- Makes the lit eyes of a toy kitten appear as separate bars behind a dark visor, and holds the lamp board.
- Datum: head's centre; x left, y up, z forward along the face.
- Head shell: 2 mm thick and domed. Its face opening follows the visor rim's outline, 77 x 37 mm, 1.3 mm inside it. The mask goes in from behind.
- Lens, from behind: six bars for each eye, each 14.5 degrees wide, fanned in 29 degree steps from -8 to 137 degrees (0 is outward, 90 up) round (±23.2, 5.4), from 5.4 to 9.4 mm out, squeezed sideways to 0.74.
- Lamp board: 54 x 18 mm, front face at z 18, with 2.4 mm holes at (±12, 6) for 2.2 mm screws that enter 5.3 mm.
- No light may show beside the bars.
- Carries only the board and lens; indoor use.
- 100,000 a year.

Light must pass only where the bars are, so the mask is one black ABS moulding that covers the whole opening.

It is 1.14 mm thick and follows the inside of the domed head at 0.06 mm, which leaves room for cement. It reaches 0.5 mm past the visor rim's outline, nearly 2 mm beyond the opening, so no light leaks round its edge and there is a band to cement.

Twelve slots take the lens's bars with about 0.14 mm of room a side. They taper slightly, so the mould's steel and then the bars slide in easily. The webs between them keep each bar's light apart.

The board sits well behind the dome at z 18, which gives the light some distance to spread. Two posts, 4.1 mm thick at their ends, reach back to it at x ±12, with cored holes for the screws. They stand between the eyes, clear of the slots.

The part in build123d (millimetres):

```python
"""Eye mask."""

import math
from functools import cache
from build123d import *

LEAN = math.tan(math.radians(1.5))  # sculpted shells lean in from their parting
WALL = 2  # head and trunk
BOND = 0.06  # room for cement or adhesive
SMALL_SCREW = (2.2, 1.75, 2.5, 4.2)
HEAD_FRONT, HEAD_BACK, HEAD_HALF, CROWN_HIGH, JAW_DEEP = 40, 47.5, 43, 46.5, 41.5
MUZZLE, MUZZLE_WIDE, MUZZLE_UP, MUZZLE_DOWN = 8, 34, 22, 16  # how far it stands out, and over what angle and heights
FACE_TILT = 25  # the face looks so far above the seam
RIM = [(0, -2.6), (10.3, -5.4), (17.4, -10.6), (26, -13), (34.8, -8.6), (38.7, 2), (35.2, 14.8), (29, 22.2), (20.5, 23.6), (9.5, 21.6), (0, 20.7)]
FUNNEL = 21
EYE_CENTRE, EYE_FAN, EYE_SQUASH = (23.2, 5.4), (5.4, 9.4), 0.74
EYE_BARS, EYE_BAR_WIDE = (137, 108, 79, 50, 21, -8), 14.5
EYE_BOARD_AT = (6, 18)
EYE_POSTS = 12


def polar(radius, degrees, about=(0, 0)):
    return about[0] + radius * math.cos(math.radians(degrees)), about[1] + radius * math.sin(math.radians(degrees))


FACE = Rot(0, FACE_TILT, 0) * Location(Plane((0, 0, 0), (0, -1, 0), (-1, 0, 0)))  # in the head: x left, y up, z forward


def ring(points):
    return Wire([Edge.make_spline(points, periodic=True, parameters=list(range(len(points) + 1)))])


def skin(rings, grow=0.0):
    """A smooth solid through rings of points, counter-clockwise from the rim on z = 0 to the small flat at its top, grown square to its surface."""
    up, grown = math.copysign(1, rings[-1][0].Z), []
    for k, points in enumerate(rings):
        below, above = rings[max(k - 1, 0)], rings[min(k + 1, len(rings) - 1)]
        normals = [(points[(j + 1) % len(points)] - points[j - 1]).cross(above[j] - below[j]).normalized() * up for j in range(len(points))]
        grown.append([p + n * grow for p, n in zip(points, normals)])
    grown[0] = [Vector(p.X, p.Y, 0) for p in grown[0]]
    grown[-1] = [Vector(p.X, p.Y, rings[-1][0].Z + up * grow) for p in grown[-1]]
    return Solid.make_loft([ring(points) for points in grown])


def both_sides(half):
    """A closed outline from its right half, which runs from the bottom to the top of the centre line."""
    return [*half, *((-x, y) for x, y in half[-2:0:-1])]


def polygon(*points):
    return [[a, b] for a, b in zip(points, points[1:] + points[:1])]


def outline(runs, z=0.0, grow=0.0):
    """A counter-clockwise wire through runs of points, which meet in corners; one run alone closes smoothly."""
    normal = lambda a, b: Vector(b[1] - a[1], a[0] - b[0]).normalized()
    if len(runs) == 1:
        run = runs[0]
        points = [Vector(*p, z) + normal(run[k - 1], run[(k + 1) % len(run)]) * grow for k, p in enumerate(run)]
        return Wire([Edge.make_spline(points, periodic=True)])
    corners = [(normal(*runs[k - 1][-2:]), normal(*run[:2])) for k, run in enumerate(runs)]
    corners = [Vector(*run[0], z) + (a + b) * (grow / max(1 + a.dot(b), 0.3)) for run, (a, b) in zip(runs, corners)]
    edges = []
    for k, run in enumerate(runs):
        points = [corners[k], *(Vector(*run[j], z) + normal(run[j - 1], run[j + 1]) * grow for j in range(1, len(run) - 1)), corners[(k + 1) % len(runs)]]
        edges.append(Edge.make_spline(points) if len(points) > 2 else Edge.make_line(*points))
    return Wire(edges)


def prism(runs, z0, z1, grow=0.0, draft=0.0):
    """The outline, grown, from z0 to z1; it narrows on its way by the draft."""
    if not draft:
        return Solid.extrude(Face(outline(runs, z0, grow)), (0, 0, z1 - z0))
    return Solid.make_loft([outline(runs, z0, grow), outline(runs, z1, grow - abs(z1 - z0) * math.tan(math.radians(draft)))], ruled=True)


def post(at, d, z0, z1, draft=0.0):
    """A round post or hole of diameter d at z0, which narrows toward z1 by the draft."""
    plane, long = Plane((at[0], at[1], z0), (1, 0, 0), (0, 0, z1 - z0)), abs(z1 - z0)
    return Solid.make_cone(d / 2, d / 2 - long * math.tan(math.radians(draft)), long, plane) if draft else Solid.make_cylinder(d / 2, long, plane)


def pilot(at, screw, z0, z1):
    """The cored hole that a tapping screw enters at z0."""
    return post(at, screw[1] + 0.07, z0, z1, 0.55)


def flipped(shape, plane=Plane.XY):
    return shape.mirror(plane)


def head_rings(up):
    """The crown's (1) or the jaw's (-1) dome: an egg with a muzzle."""
    high, fade, rings = CROWN_HIGH if up > 0 else JAW_DEEP, MUZZLE_UP if up > 0 else MUZZLE_DOWN, []
    for k in range(13):
        rise, reach = polar(1, 87 * k / 12)[::-1]
        z, f = high * rise, reach * (1 - LEAN * rise)
        ways = [(*polar(1, a), MUZZLE * math.exp(-((a - 180) / MUZZLE_WIDE) ** 2 - (z / fade) ** 2)) for a in range(0, 360, 15)]
        rings.append([Vector(c * ((HEAD_BACK if c > 0 else HEAD_FRONT) * f + more), s * (HEAD_HALF * f + more), up * z) for c, s, more in ways])
    return rings


@cache
def head_skin(up, grow=0.0):
    return skin(head_rings(up), grow)


def face_skin(grow):
    """The crown's dome as the face sees it."""
    return FACE.inverse() * head_skin(1, grow)


@cache
def on_face(half):
    """Points all round an outline, where it lies on the face."""
    line, face = outline([both_sides(half)]), face_skin(0)
    return [max((p for p, _ in face.find_intersection_points(Axis(line @ (k / 40), (0, 0, 1)))), key=lambda p: p.Z) for k in range(40)]


def window(half, grow=0.0, apex=FUNNEL):
    """A funnel from inside the head through that outline, so that it cuts the walls nearly square."""
    points = [p - Vector(0, apex) for p in on_face(tuple(half))]
    points = [p + (points[(k + 1) % len(points)] - points[k - 1]).cross(p).normalized() * grow for k, p in enumerate(points)]
    return Pos(0, apex) * Solid.make_loft([Vertex(0, 0, 0), ring([p * (48 / p.Z) for p in points])], ruled=True)


def eye_bars(grow=0.0):
    spot = lambda r, a: (EYE_CENTRE[0] + EYE_SQUASH * polar(r, a)[0], EYE_CENTRE[1] + polar(r, a)[1])
    half, (near, far) = EYE_BAR_WIDE / 2, EYE_FAN
    bars = [prism(polygon(spot(near, a - half), spot(far, a - half), spot(far, a + half), spot(near, a + half)), 17, 41, grow + 0.12, 0.55) for a in EYE_BARS]
    return bars + [flipped(bar, Plane.YZ) for bar in bars]


def eye_posts(d, draft=-0.5):
    return [post((x, EYE_BOARD_AT[0]), d, EYE_BOARD_AT[1], 50, draft) for x in (-EYE_POSTS, EYE_POSTS)]


with BuildPart() as mask:
    add(face_skin(-WALL - BOND) & window(RIM, 0.5))
    add(face_skin(-WALL - 1.2).cut(*eye_posts(4.1)), mode=Mode.SUBTRACT)
    add(eye_bars(0.04), mode=Mode.SUBTRACT)
    add([pilot((x, EYE_BOARD_AT[0]), SMALL_SCREW, EYE_BOARD_AT[1], EYE_BOARD_AT[1] + 16) for x in (-EYE_POSTS, EYE_POSTS)], mode=Mode.SUBTRACT)

result = mask.part
```
